For a robot vacuum's side brush gearmotor, 300,000 a year, we need the half of the case that holds motor, gears and output shaft and fixes them to the host, among dust and hair. From the motor axis (x to the output, z from the motor's face to the brush) it meets a 24.4 mm motor with a 6.4 mm pilot and two M2 holes 17 mm apart; 1.5 mm gear pins at (8.9, 3.5) and (18.5, 0), with gear hubs from z 2.9 and 3.3, and the first gear's wheel from z 2; a 7.8 mm spigot from z 1.55 under a 23.2 mm wheel from z 7.7, at (34.5, 0); 6.8 mm host posts at (51.5, 0), (0, -17) and (34.5, -17), faces at z 8.2, with 2.6 mm screws that have 6 mm washer heads; and there the cover, with a 0.7 mm lip, 2 mm screws at (8.3, 17) and (47.5, -10.9), and snap bars at x 19.6, topped at z 5.4. The spigot brings 100 N endwise and 50 N sideways. A pull on the brush lifts the cover with 30 N.

The volume pays for a mould, and ABS holds its shape over a long, flat tray. It parts at the seam, z 8.2, with 1.4 mm walls and 1 degree of draft. Round ends of 13.5 mm radius leave about 0.5 mm round the wheel and let a cover of the same outline just clear the posts.

A 4 mm collar surrounds the can, and a 6.45 mm hole centres its pilot. Posts of 3.4 mm carry the pins and stop 0.15 mm short of the gears.

The spigot runs in an 8 mm bore, in a boss that rises to z 5. Its 100 N lands on the floor, so two ribs 3.2 mm high run from the boss to the wall, and pairs of gussets tie it to the two nearest lugs. The motor's lug has a single gusset. Each lug is 4.8 mm thick with a 3 mm hole.

The screw bosses are cored behind, to avoid a thick neck. Ramps 0.65 mm high catch the snap bars with 0.2 mm of play. A rebate takes the lip.

The model, in FreeCAD:

```python
"""Body."""

import math

import FreeCAD as App
import Part
from FreeCAD import Vector

CASE_R = 13.5  # both round ends, at the seam
SEAM_Z = 8.2
SEAM_BREAK = 0.15
EDGE_R = 0.4
COLLAR_H = 4
WALL = 1.4
DRAFT = 1
BORE_DRAFT = 0.5
SHUT_DRAFT = 3  # at the latches, where the halves of a mould shut on each other
LEAD_IN, BREAK, INSIDE_R = 0.3, 0.2, 0.3  # at the mouth of a bore, on small edges, in hidden corners
LIP_T, LIP_H, LIP_PLAY = 0.6, 0.7, 0.1  # the cover's lip in the body's rebate
RIB_T = 1
RIB_H = 1.6
BEARING_RIB_H = 3.2  # round the output's rear bearing, which takes the push on the brush
GUSSET_T, GUSSET_H, GUSSET_LAND, GUSSET_PITCH = 1.3, 5.6, 4, 3.4  # inside the wall, behind each mounting lug
GUSSETS = [(2, 8.5, BEARING_RIB_H), (1, 5.2, RIB_H), (2, 8.5, BEARING_RIB_H)]  # count, length and height at the toe; the pairs run on to the output's bearing
# module, pinion, wheel and face of each stage
FIRST = (0.4, 10, 38, 1.8)
SECOND = (0.5, 10, 31, 2.3)
THIRD = (0.5, 19, 45, 2.8)
TAKE_UP = 0.03  # the axes of the first two meshes stand so much closer, as the teeth push their gears apart within the bores' play
LEVEL_GAP = 0.8  # between one wheel and the next; end float and rocking take 0.6 of it at most
FLOAT = 0.15  # at each end of a gear
FIRST_Z = 2  # underside of the first wheel
SECOND_Z = FIRST_Z + FIRST[3] + LEVEL_GAP
AB, BC, CD = (module * (pinion + wheel) / 2 - closer
              for (module, pinion, wheel, face), closer in ((FIRST, TAKE_UP), (SECOND, TAKE_UP), (THIRD, 0)))
OFFSET = 34.5  # motor axis to output axis
AC = OFFSET - CD
B_ANGLE = math.degrees(math.acos((AB**2 + AC**2 - BC**2) / (2 * AB * AC)))
AXIS_B = Vector(AB * math.cos(math.radians(B_ANGLE)), AB * math.sin(math.radians(B_ANGLE)), 0)
AXIS_C = Vector(AC, 0, 0)
AXIS_D = Vector(OFFSET, 0, 0)
PIN_D = 1.5
HUB_D = 3.4
FIRST_HUB_Z, SECOND_HUB_Z = 0.9, -1.3  # a hub's lower end, from its wheel's underside
PIN_Z = 0.8  # floor of both pins' holes
RIM_T = 1.2
SPIGOT_BORE = 8
SPIGOT_BOSS_Z = 5  # top of the body's bearing boss
LUG_D, LUG_T, BOSS_T = 6.8, 4.8, 5
LUG_OUT = CASE_R + 3.5  # middle of every lug and boss
LUG_MOUTH = 4  # a lug's whole face sits on a 6.8 mm post of the host
LUG_HOLE, LUG_LEAD = 3, 1.5  # for a 2.6 mm screw with a 6 mm washer head, at 0.15 N m; depth of the mouth's cone
LUGS = [(OFFSET + LUG_OUT, 0, 0),
        (0, -LUG_OUT, -90), (OFFSET, -LUG_OUT, -90)]
BOSS_TURN = -40  # the second boss stands beyond the output, so that a pull on the brush falls between both case screws
BOSSES = [(8.3, LUG_OUT, 90),
          (OFFSET + LUG_OUT * math.cos(math.radians(BOSS_TURN)), LUG_OUT * math.sin(math.radians(BOSS_TURN)), BOSS_TURN)]
TAB_R, ROOT_R = 0.3, 0.5  # on the edges of lugs, bosses and ears, and where they leave the wall
POCKET_L, POCKET_W, POCKET_DEPTH = 4.2, 1.6, 3.6  # cores the neck of a boss from behind
CASE_PILOT, SCREW_CLEAR = 1.6, 2.4
LATCH_X = 19.6
LOOP_TIP_Z = 3.8
LOOP_BAR = 1.6
CATCH_W, CATCH_H, CATCH_LAND, CATCH_R = 4, 0.65, 1.2, 1  # the bar drops 0.4 behind it
CATCH_PLAY = 0.2  # between catch and bar, with the seam shut
CATCH_Z = LOOP_TIP_Z + LOOP_BAR + CATCH_PLAY
MOTOR_D = 24.4
PILOT_D = 6.4
PILOT_PLAY = 0.05
COLLAR_PLAY = 0.2
MOTOR_HOLES = 17  # two M2 holes
MOTOR_TURN = B_ANGLE + 90  # the screws stand clear of the first wheel
SLOPE = math.tan(math.radians(DRAFT))
BORE_SLOPE = math.tan(math.radians(BORE_DRAFT))
SHUT_SLOPE = math.tan(math.radians(SHUT_DRAFT))
Z_AXIS = Vector(0, 0, 1)


def slot(x_min, x_max, r, z):
    """A round-ended wire at that height, between two centres on X."""
    return Part.Wire([
        Part.LineSegment(Vector(x_min, -r, z), Vector(x_max, -r, z)).toShape(),
        Part.Arc(Vector(x_max, -r, z), Vector(x_max + r, 0, z), Vector(x_max, r, z)).toShape(),
        Part.LineSegment(Vector(x_max, r, z), Vector(x_min, r, z)).toShape(),
        Part.Arc(Vector(x_min, r, z), Vector(x_min - r, 0, z), Vector(x_min, -r, z)).toShape(),
    ])


def loop(*corners):
    """A closed wire through (x, y, z) points; a fourth number rounds that corner."""
    points = [Vector(*c[:3]) for c in corners]
    rounds = []
    for i, corner in enumerate(points):
        radius = corners[i][3] if len(corners[i]) == 4 else 0
        back = (points[i - 1] - corner).normalize()
        ahead = (points[(i + 1) % len(points)] - corner).normalize()
        half = back.getAngle(ahead) / 2
        inward = (back + ahead).normalize()
        reach = radius / math.tan(half)
        rounds.append((corner + back * reach,
                       corner + inward * (radius / math.sin(half) - radius),
                       corner + ahead * reach))
    edges = []
    for i, (start, middle, end) in enumerate(rounds):
        edges.append(Part.LineSegment(rounds[i - 1][2], start).toShape())
        if len(corners[i]) == 4:
            edges.append(Part.Arc(start, middle, end).toShape())
    return Part.Wire(edges)


def drafted(first, last):
    """The solid between two wires."""
    return Part.makeLoft([first, last], True, True)


def edges_at(shape, z):
    """The edges that lie at that height."""
    return [e for e in shape.Edges if all(abs(v.Z - z) < 0.001 for v in e.Vertexes)]


def room(inset, depth):
    """The case seen along the shafts, so far inside its seam, and so deep from there."""
    r = CASE_R - inset
    return drafted(slot(0, OFFSET, r - depth * SLOPE, SEAM_Z - depth), slot(0, OFFSET, r, SEAM_Z))


def half_section(*points):
    """A profile of (radius, z) points, to be turned about Z; a third number rounds that corner."""
    return Part.Face(loop(*[(p[0], 0) + tuple(p[1:]) for p in points]))


def post(diameter, z_root, z_end):
    """A drafted boss of that diameter at its free end, with a fillet at its root; its foot lies inside the wall."""
    root = diameter / 2 + (z_end - z_root) * BORE_SLOPE
    foot, z_foot = root + 2 * INSIDE_R, z_root - BREAK
    profile = half_section((0, z_foot), (foot, z_foot), (foot, z_root), (root, z_root, INSIDE_R), (diameter / 2, z_end), (0, z_end))
    return profile.revolve(Vector(0, 0, 0), Z_AXIS, 360)


def seat(diameter, z_floor, z_mouth, lead=LEAD_IN, slope=0):
    """The room of a bore with a lead-in at its mouth."""
    way, r = (1 if z_mouth > z_floor else -1), diameter / 2
    r_mouth = r + slope * abs(z_mouth - z_floor)
    profile = half_section((0, z_floor), (r, z_floor), (r_mouth, z_mouth - way * lead),
                           (r_mouth + lead * math.tan(math.radians(30)), z_mouth), (0, z_mouth))
    return profile.revolve(Vector(0, 0, 0), Z_AXIS, 360)


def tab(height):
    """A round-ended ear that stands so high on the seam, or a lug or boss that hangs from it; it reaches back into the wall, against X."""
    r, z_end = LUG_D / 2, SEAM_Z + height
    part = drafted(slot(-LUG_D, 0, r, SEAM_Z), slot(-LUG_D, 0, r - abs(height) * SLOPE, z_end))
    return part.makeFillet(TAB_R, edges_at(part, z_end))


def places(rows):
    return [App.Placement(Vector(x, y, 0), App.Rotation(Z_AXIS, turn)) for x, y, turn in rows]


def placed(shape, place):
    return shape.transformed(place.toMatrix())


def root_edges(shape, wall, tabs):
    """The edges where tabs leave the wall, without the short ones at the seam."""
    skins = [Part.makeCompound(wall.Faces), Part.makeCompound([f for t in tabs for f in t.Faces])]
    found = []
    for e in shape.Edges:
        middle = e.valueAt((e.FirstParameter + e.LastParameter) / 2)
        if 0 < middle.z < SEAM_Z - 1 and all(s.distToShape(Part.Vertex(middle))[0] < 0.001 for s in skins):
            found.append(e)
    return found


def catch_width(z):
    """A catch widens toward the seam."""
    return CATCH_W + 2 * (z - CATCH_Z) * SHUT_SLOPE


def catch():
    """A ramp on the body's side, with its square end toward the motor."""
    x, y_back, y_crest = -CATCH_W, CASE_R - WALL / 3, CASE_R + CATCH_H
    side = Part.Face(loop((x, y_back, CATCH_Z), (x, y_crest, CATCH_Z), (x, y_crest, CATCH_Z + CATCH_LAND, CATCH_R),
                          (x, CASE_R - SEAM_BREAK, SEAM_Z), (x, y_back, SEAM_Z)))
    low, high = catch_width(CATCH_Z) / 2, catch_width(SEAM_Z) / 2
    front = Part.Face(loop((-low, 0, CATCH_Z), (low, 0, CATCH_Z), (high, 0, SEAM_Z), (-high, 0, SEAM_Z)))
    return side.extrude(Vector(2 * CATCH_W, 0, 0)).common(front.extrude(Vector(0, 2 * CASE_R, 0)))


def web(x_min, x_max, width, height):
    """A drafted rib on the floor, along X."""
    def rectangle(inset, z):
        x0, x1, y = x_min + inset, x_max - inset, width / 2 - inset
        return loop((x0, -y, z), (x1, -y, z), (x1, y, z), (x0, y, z))
    return drafted(rectangle(0, WALL), rectangle(height * BORE_SLOPE, WALL + height))


def gusset(length, toe_h):
    """A web between floor and wall; X points to the lug, whose middle is the origin."""
    heel = CASE_R - WALL / 2 - LUG_OUT
    toe, top = heel - length, WALL + GUSSET_H
    slant = Part.Face(loop((toe, -GUSSET_T, WALL + toe_h), (heel - GUSSET_LAND, -GUSSET_T, top), (toe, -GUSSET_T, top)))
    return web(toe, heel, GUSSET_T, GUSSET_H).cut(slant.extrude(Vector(0, 2 * GUSSET_T, 0)))


def pocket():
    """The core in a boss's neck; X points away from the case."""
    x, z, depth = CASE_R + POCKET_W / 2 - LUG_OUT, SEAM_Z - BOSS_T - ROOT_R, POCKET_DEPTH + ROOT_R

    def rectangle(inset, z):
        dx, dy, r = POCKET_W / 2 - inset, POCKET_L / 2 - inset, EDGE_R - inset
        return loop((x - dx, -dy, z, r), (x + dx, -dy, z, r), (x + dx, dy, z, r), (x - dx, dy, z, r))
    return drafted(rectangle(0, z), rectangle(depth * SLOPE, z + depth))


back_r = CASE_R - SEAM_Z * SLOPE
spigot_boss_d = SPIGOT_BORE + 2 * RIM_T
body = room(0, SEAM_Z)
body = body.makeChamfer(SEAM_BREAK, edges_at(body, SEAM_Z))
body = body.makeFillet(EDGE_R, edges_at(body, 0))

# motor collar, flush with the round end
collar = Part.makeCone(back_r - COLLAR_H * SLOPE, back_r + WALL * SLOPE, COLLAR_H + WALL, Vector(0, 0, -COLLAR_H))
collar.rotate(Vector(0, 0, 0), Z_AXIS, 90)
body = body.fuse(collar).removeSplitter()
body = body.makeFillet(LEAD_IN, edges_at(body, -COLLAR_H))

# mounting lugs, screw bosses and catches
for rows, height in ((LUGS, LUG_T), (BOSSES, BOSS_T)):
    tabs = [placed(tab(-height), place) for place in places(rows)]
    joined = body.fuse(tabs).removeSplitter()
    body = joined.makeFillet(ROOT_R, root_edges(joined, body, tabs))
catches = [placed(catch(), place) for place in places([(LATCH_X, 0, 0), (LATCH_X, 0, 180)])]
body = body.fuse(catches).removeSplitter()

# gear room and the rebate for the cover's lip
gear_room = room(WALL, SEAM_Z - WALL)
gear_room = gear_room.makeFillet(EDGE_R, edges_at(gear_room, WALL))
body = body.cut(gear_room)
body = body.cut(room(WALL - LIP_T - LIP_PLAY, LIP_H + LIP_PLAY))

# ribs from the output bearing to the wall
within_wall = Part.Face(slot(0, OFFSET, CASE_R - WALL / 2, WALL)).extrude(Vector(0, 0, BEARING_RIB_H))
bearing_ribs = [placed(web(0, 2 * CASE_R, RIB_T, BEARING_RIB_H), place).common(within_wall)
                for place in places([(OFFSET, 0, 60), (OFFSET, 0, 120)])]
body = body.fuse(bearing_ribs).removeSplitter()

# lower ribs under the second gear, and the gussets behind the lugs
cross_x = AC + HUB_D / 4
ribs = [web(AC, OFFSET, RIB_T, RIB_H),
        web(cross_x - RIB_T / 2, cross_x + RIB_T / 2, 2 * CASE_R - WALL, RIB_H)]
body = body.fuse(ribs).removeSplitter()
for place, (count, length, toe_h) in zip(places(LUGS), GUSSETS):
    webs = [placed(gusset(length, toe_h).translated(Vector(0, (i - (count - 1) / 2) * GUSSET_PITCH, 0)), place)
            for i in range(count)]
    body = body.fuse(webs).removeSplitter()

# posts for the gear pins, and the output's rear bearing
for axis, hub_end in ((AXIS_B, FIRST_Z + FIRST_HUB_Z), (AXIS_C, SECOND_Z + SECOND_HUB_Z)):
    body = body.fuse(post(HUB_D, WALL, hub_end - FLOAT).translated(axis)).removeSplitter()
    body = body.cut(seat(PIN_D, PIN_Z, hub_end - FLOAT).translated(axis))
body = body.fuse(post(spigot_boss_d, WALL, SPIGOT_BOSS_Z).translated(AXIS_D)).removeSplitter()
body = body.cut(seat(SPIGOT_BORE, WALL, SPIGOT_BOSS_Z, slope=BORE_SLOPE).translated(AXIS_D))

# motor seat with its pilot and screw holes
body = body.cut(seat(MOTOR_D + COLLAR_PLAY, 0, -COLLAR_H, slope=BORE_SLOPE))
body = body.cut(seat(PILOT_D + PILOT_PLAY, WALL, 0))
for turn in (MOTOR_TURN, MOTOR_TURN + 180):
    x, y = (MOTOR_HOLES / 2 * f(math.radians(turn)) for f in (math.cos, math.sin))
    body = body.cut(Part.makeCylinder(SCREW_CLEAR / 2, WALL, Vector(x, y, 0)))

# holes of the lugs, and pilots of the case screws
for x, y, turn in LUGS:
    body = body.cut(Part.makeCylinder(LUG_HOLE / 2, SEAM_Z, Vector(x, y, 0)))
    body = body.cut(Part.makeCone(LUG_HOLE / 2, LUG_MOUTH / 2, LUG_LEAD, Vector(x, y, SEAM_Z - LUG_LEAD)))
for place in places(BOSSES):
    body = body.cut(placed(seat(CASE_PILOT, 0, SEAM_Z), place))
    body = body.cut(placed(pocket(), place))

result = body.removeSplitter()
Part.show(result)
```
